- Drives one of two telescopic forks from a common cross shaft.
- Meshes with an idler gear: module 4, 20°, 50 teeth, 30 mm wide, 150 mm from the shaft's axis.
- Sits on a 38.1 mm shaft with a 9.5 mm square key, 45 mm long and sunk 5.4 mm into the shaft. It must not creep along the shaft.
- The other fork's pinion is the same part, turned end for end on a keyway in line with this one. Both forks must move in step, so a tooth must stand in line with the keyway.
- Load: 4 kN at the teeth in normal work. If one fork jams, this gear takes the whole 12 kN.
- Turns at about 32 rpm, both ways, in open grease.
- 12 a year.

The centre distance and the idler leave 25 teeth, with a pitch radius of 50 mm. The toothed part is 30 mm wide, like its mate.

A jam gives 12 kN x 50 mm = 600 N m. At the teeth that is around 290 MPa in bending, and around 1,160 MPa of pressure where the flanks touch, which calls for 42CrMo4 with hardened flanks. The root is rounded to 1.85 mm. Each tooth is 0.2 mm thin for backlash, so that the teeth can't bind on both flanks at once.

The same 600 N m puts 31 kN on the key, and 30 mm of gear can't house a 45 mm key. So a hub of 70 mm diameter adds 24 mm of length. It also has room for an M8 set screw, opposite the keyway, that stops the gear from creeping.

The blank is turned, hobbed and broached, with the keyway set in line with a tooth. The bore is ground after hardening, so that it runs true with the teeth.

The part in CadQuery (millimetres):

```python
"""Pinion."""

import math
import cadquery as cq

INCH = 25.4
SIDES = (-1, 1)
MODULE = 4
PINION_TEETH = 25
GEAR_W = 30
BACKLASH = 0.2
ROOT_R = 1.85
TOOTH_PITCH = MODULE * math.pi
PINION_HUB_D = 70
PINION_HUB_L = 24
CROSS_SHAFT_D = 1.5 * INCH
KEYS = {CROSS_SHAFT_D: (0.375 * INCH, 0.375 * INCH, 5.4)}  # ANSI B17.1: width, height, depth in the shaft


def hub_depth(shaft):
    """From the axis to the floor of a hub's keyway."""
    _, height, depth = KEYS[shaft]
    return shaft / 2 + height - depth + 0.3


def keyed_bore(shaft, low, high):
    """A bore along Z with its keyway toward +X."""
    plane = cq.Workplane("XY", origin=(0, 0, low))
    keyway = plane.rect(hub_depth(shaft), KEYS[shaft][0]).extrude(high - low).translate((hub_depth(shaft) / 2, 0, 0))
    return plane.circle(shaft / 2).extrude(high - low).union(keyway)


def gear(teeth, width):
    """Involute teeth of 20 degrees, one of them on +X."""
    pitch_r, pressure = MODULE * teeth / 2, math.radians(20)
    base_r, root_r, tip_r = pitch_r * math.cos(pressure), pitch_r - 1.25 * MODULE, pitch_r + MODULE

    def spot(radius, side, tooth):
        roll = math.acos(min(base_r / radius, 1))
        half = (TOOTH_PITCH / 2 - BACKLASH) / (2 * pitch_r) + math.tan(pressure) - pressure - math.tan(roll) + roll
        angle = side * half + 2 * math.pi * tooth / teeth
        return radius * math.cos(angle), radius * math.sin(angle)

    radii = [base_r + (tip_r - base_r) * (i / 4) ** 1.4 for i in range(5)]
    profile = cq.Workplane("XY").moveTo(*spot(root_r, -1, 0))
    for tooth in range(teeth):
        rising, falling = ([spot(r, side, tooth) for r in radii] for side in SIDES)
        falling.reverse()
        profile = (
            profile.lineTo(*rising[0])
            .spline(rising[1:], includeCurrent=True)
            .lineTo(*falling[0])
            .spline(falling[1:], includeCurrent=True)
            .lineTo(*spot(root_r, 1, tooth))
        )
        if tooth < teeth - 1:
            profile = profile.lineTo(*spot(root_r, -1, tooth + 1))
    return (
        profile.close()
        .extrude(width)
        .edges("|Z")
        .filter(lambda e: math.hypot(e.Center().x, e.Center().y) < root_r + 0.01)
        .fillet(ROOT_R)
    )


def make_pinion():
    hub = cq.Workplane("XY", origin=(0, 0, GEAR_W)).circle(PINION_HUB_D / 2).extrude(PINION_HUB_L)
    # A thread is drawn at its major diameter
    set_screw = (
        cq.Workplane("YZ", origin=(-PINION_HUB_D / 2, 0, GEAR_W + PINION_HUB_L / 2))
        .circle(8 / 2)
        .extrude((PINION_HUB_D - CROSS_SHAFT_D) / 2 + 1)
    )
    return (
        gear(PINION_TEETH, GEAR_W)
        .union(hub)
        .cut(keyed_bore(CROSS_SHAFT_D, 0, GEAR_W + PINION_HUB_L))
        .cut(set_screw)
    )


result = make_pinion()
```
